- Housing of a talking robot's head, indoors, up to 50 °C. 300 a year.
- Datum: the middle of its underside; y rearward, z up, mm.
- Rear cover: 41 x 43, closes it at y 20.
- Inner frame, 36.6 x 38.6, slides in from the rear, its front at y -15.3. Screws hold it from below at x ±15.5, y -1.
- Ahead of the frame: foam 0.7, display 31.5 x 33.7 x 2 and a clear cover 33 x 34.4 x 1, lower edges at z 5.5. The lit area, 27.7 square, must show.
- Camera 8.5 square, 5.2 deep, with a nose 4.1 across, looks forward above the display. It goes in from inside, with 2 mm of packing behind it.
- A connector in the base, 21 x 5, stands 1.2 into the underside and must not carry side loads.
- The head's half of that connector, also 21 x 5, is glued into the underside from inside, its face at z 1.2. Its flange, 23.4 x 7.4, lies on the floor at z 2.
- Four touch electrodes, 10 across, sit inside: two on top, one at each side. A hand may press the top with 50 N.

An open-backed box lets everything go in from the rear. I print it in ABS, face down, so the front comes off the plate flat; only the ears need supports.

The wall is 2 mm. The face is thicker and holds a pocket for clear cover and display, behind a 1 mm lip. Its window, 31 x 30.3 mm, is larger than the lit area and overlaps the cover's edge by at least 0.65 mm, even with all the play to one side.

The display's pocket leaves 2.9 mm below the top, too little for the camera, so a tab 12 mm wide and 9 mm high carries it. The camera slides up a channel 8.9 mm wide and then forward into its lens hole.

Hollow ears, 6.3 mm proud, give the side electrodes a flat seat 2 mm behind a spot that a finger finds. On top, a 20 mm strip spanning 37 mm sees 17 MPa under 50 N, along the layers.

A connector's slot with 0.2 mm of play, and nothing else to keep the head from sliding, would push side loads into the base's connector. So the underside has two holes 4.4 mm across, at x ±15, y 6, for pegs on the base. I ask the base's designer for these pegs, 4 mm across and 1.8 mm high with a 0.4 mm chamfer at the tip; without them the slot would still bear on the connector. The slot's lowest 1.4 mm, 0.2 mm more than the connector stands in, is 22.2 x 6.2 mm: with 0.6 mm of play there and 0.2 mm at the pegs, the pegs take the load. Above that the slot is 21.4 x 5.4 mm and places the head's half.

CAD program (CadQuery, mm):

```python
"""Head shell. The origin lies 38 mm below the middle of its underside; y points rearward, z up."""

import cadquery as cq

WALL = 2
FIT = 0.2  # play a side between printed pieces
CLEAR_D = 2.3
SUNK_HEAD = 4
DECK_Z = 38
DOCK_L = 21
DOCK_W = 5
DOCK_PROUD = 1.2
DOCK_PLAY = 0.6  # a side round the base's connector, more than at the pegs
PEG_D, PEG_X, PEG_Y = 4, 15, 6  # pegs on the base, which take the side loads
HEAD_W, HEAD_H, HEAD_D, HEAD_R, EDGE_R, FACE_Y = 41, 43, 42, 3, 2, -20
WINDOW_W, WINDOW_H, WINDOW_Z, BEZEL_T = 31, 30.3, 61.9, 1
TAB_W, TAB_H, TAB_D, TAB_R, TAB_ROOT, LENS_D, LENS_Z = 12, 9, 10, 2.5, 1.5, 4.3, 84.3
EAR_D, EAR_END, EAR_H, EAR_R, EAR_Y, EAR_BLEND = 23, 15.4, 6.3, 5, -1, 1.5
HEAD_TOP, HEAD_Z, BACK_Y = DECK_Z + HEAD_H, DECK_Z + HEAD_H / 2, FACE_Y + HEAD_D - WALL
ROOM_W, ROOM_H = HEAD_W - 2 * WALL, HEAD_H - 2 * WALL
GLASS_W, GLASS_H, GLASS_T = 33, 34.4, 1
LCD_T = 2
LCD_FOOT = 43.5
CAMERA_W = 8.5
CAMERA_L = 5.2
CAMERA_WALL = 1.4
CAMERA_PAD_T = 1
WEDGE_T = 1.3
FOAM_SQUEEZE = 0.3  # of its thickness
POST_X = 15.5
FRAME_SCREW_Y = -1
FRAME_SINK = 0.4
LCD_Y = FACE_Y + BEZEL_T + GLASS_T
CAMERA_Y = FACE_Y + CAMERA_WALL
WEDGE_Y = CAMERA_Y + CAMERA_L + CAMERA_PAD_T * (1 - FOAM_SQUEEZE)
SIDES = (1, -1)


def facing(y, z=0):
    """A workplane across the robot whose normal points forward."""
    return cq.Workplane("XZ", origin=(0, y, z))


def ear(wall=0):
    """Both ears as one body of revolution, or the hollow in them."""
    side, tip = HEAD_W / 2, HEAD_W / 2 + EAR_H - wall
    foot, end = EAR_D / 2 - wall * 1.2, EAR_END / 2 - wall * 0.55
    section = (
        cq.Sketch()
        .polygon([(-tip, 0), (tip, 0), (tip, end), (side, foot), (-side, foot), (-tip, end), (-tip, 0)])
        .vertices(">>Y[1]")
        .fillet(EAR_R - wall * 1.2)
    )
    return (
        cq.Workplane("XY", origin=(0, EAR_Y, WINDOW_Z))
        .placeSketch(section)
        .revolve(360, (0, 0, 0), (1, 0, 0))
    )


ears, hollows = ear(), ear(WALL)
shell = facing(BACK_Y, HEAD_Z).rect(HEAD_W, HEAD_H).extrude(BACK_Y - FACE_Y).edges("|Y").fillet(HEAD_R)

# camera tab
shell = shell.union(
    cq.Workplane("XY", origin=(0, FACE_Y, HEAD_TOP)).box(TAB_W, TAB_D, TAB_H, centered=(True, False, False))
)
shell = shell.edges("|Y and >Z").fillet(TAB_R)
shell = (
    shell.edges()
    .filter(lambda e: abs(e.Center().y - FACE_Y - TAB_D) < 0.01 and e.Center().z > HEAD_TOP + 1)
    .fillet(EDGE_R)
)
shell = (
    shell.edges()
    .filter(
        lambda e: abs(e.Center().z - HEAD_TOP) < 0.01
        and abs(e.Center().x) < TAB_W
        and FACE_Y + 1 < e.Center().y < 0
    )
    .fillet(TAB_ROOT)
)
shell = shell.faces("<Y").edges().fillet(EDGE_R)

# ears
shell = shell.union(ears)
shell = (
    shell.edges("%CIRCLE")
    .filter(lambda e: abs(e.radius() - EAR_D / 2) < 0.01)
    .fillet(EAR_BLEND)
)

# room, and the pocket for face cover and display
shell = shell.cut(
    facing(BACK_Y, HEAD_Z)
    .rect(ROOM_W, ROOM_H)
    .extrude(BACK_Y - (LCD_Y + LCD_T))
    .edges("|Y")
    .fillet(HEAD_R - WALL)
)
shell = shell.faces(">Y").wires(cq.selectors.LengthNthSelector(0)).edges().chamfer(0.4)
shell = shell.cut(hollows)
shell = shell.cut(
    cq.Workplane("XY", origin=(0, FACE_Y + BEZEL_T, LCD_FOOT - FIT)).box(
        GLASS_W + 2 * FIT, GLASS_T + LCD_T, GLASS_H + 2 * FIT, centered=(True, False, False)
    )
)

# window and lens hole
shell = shell.cut(
    facing(FACE_Y + BEZEL_T, WINDOW_Z).rect(WINDOW_W, WINDOW_H).extrude(BEZEL_T).edges("|Y").fillet(0.5)
)
shell = shell.cut(facing(FACE_Y, LENS_Z).circle(LENS_D / 2).extrude(-CAMERA_WALL))

# the camera slides up a channel into the tab
channel_h = CAMERA_W + 4
shell = shell.cut(
    facing(CAMERA_Y, LENS_Z + CAMERA_W / 2 + FIT - channel_h / 2)
    .rect(CAMERA_W + 2 * FIT, channel_h)
    .extrude(CAMERA_Y - WEDGE_Y - WEDGE_T)
    .edges("|Y")
    .fillet(0.8)
)
shell = shell.edges(
    cq.selectors.NearestToPointSelector((0, WEDGE_Y + WEDGE_T, HEAD_TOP - WALL))
).chamfer(0.5)

# underside: the dock's recess, two holes for the base's pegs and two sunk screws for the frame
deck = cq.Workplane("XY", origin=(0, 0, DECK_Z))
shell = shell.cut(deck.slot2D(DOCK_L + 2 * FIT, DOCK_W + 2 * FIT).extrude(WALL))
# stands clear of the base's connector
shell = shell.cut(deck.slot2D(DOCK_L + 2 * DOCK_PLAY, DOCK_W + 2 * DOCK_PLAY).extrude(DOCK_PROUD + FIT))
shell = shell.faces("<Z").wires(cq.selectors.LengthNthSelector(0)).edges().chamfer(0.4)

underside = cq.Workplane(cq.Plane((0, 0, DECK_Z), (1, 0, 0), (0, 0, -1)))  # its y points forward
shell = (
    shell.copyWorkplane(underside)
    .pushPoints([(s * PEG_X, -PEG_Y) for s in SIDES])
    .hole(PEG_D + 2 * FIT, WALL)
)
shell = (
    shell.copyWorkplane(underside)
    .pushPoints([(s * POST_X, -FRAME_SCREW_Y) for s in SIDES])
    .cskHole(CLEAR_D, SUNK_HEAD + 2 * FRAME_SINK, 90, WALL)
)

result = shell
```
